- Carries the magnets of an outer-rotor drone motor and closes their magnetic circuit. Datum: the bell's shoulder, z down.
- Bell: aluminium, with a 76 mm spigot 2.5 mm deep and a shoulder 78.5 mm across.
- Magnets: a ring 76 mm outside and 73 inside, 42 poles, from 4.5 to 11.5 mm below the shoulder, with about 0.8 T at their face.
- Around it: a fixed nylon lip with an 82.5 mm bore. The ring needs 1.5 mm all round, as the motor tilts in flight.
- Turns at up to 2,500 rpm with 1.05 N m, in damp outside air.
- As light as the magnets allow.
- 400 a year.

It must be magnetic, so mild steel, and it spins far out on the arm, so it should be thin. A pole is 5.5 mm long at the magnets' face, and half of its flux returns each way: 0.8 T x 2.7 mm through a 1.25 mm wall is about 1.7 T, just short of saturation.

That makes the outside 78.5 mm, flush with the bell's shoulder, with 2 mm left to the lip. The bore is a plain 76 mm for both magnets and spigot, and is glued to both. The ring is 12 mm long, so it runs 0.5 past the magnets. A 0.3 mm lead helps it onto the spigot.

I turn it from tube, with bore and outside in one chucking, so that they run true to each other. A thin nickel coat keeps off rust.

CAD program (CadQuery, mm):

```python
"""Rotor ring. Here z points up, and the bell's shoulder lies at z = 33 (BELL_Z)."""

import cadquery as cq

LEAD_IN = 0.3
BASE_TOP = 32.5
SHIM_T = 0.5
STATOR_D = 72
AIR_GAP, MAGNET_T = 0.5, 1.5
RING_BORE = STATOR_D + 2 * (AIR_GAP + MAGNET_T)
RING_D, RING_BOTTOM = 78.5, 21
BELL_Z = BASE_TOP + SHIM_T

RING_INSIDE = [(RING_BORE / 2 + LEAD_IN, BELL_Z), (RING_BORE / 2, BELL_Z - LEAD_IN), (RING_BORE / 2, RING_BOTTOM)]

result = (
    cq.Workplane("XZ")
    .polyline(RING_INSIDE + [(RING_D / 2, RING_BOTTOM), (RING_D / 2, BELL_Z)])
    .close()
    .revolve(360, (0, 0), (0, 1))
)
```
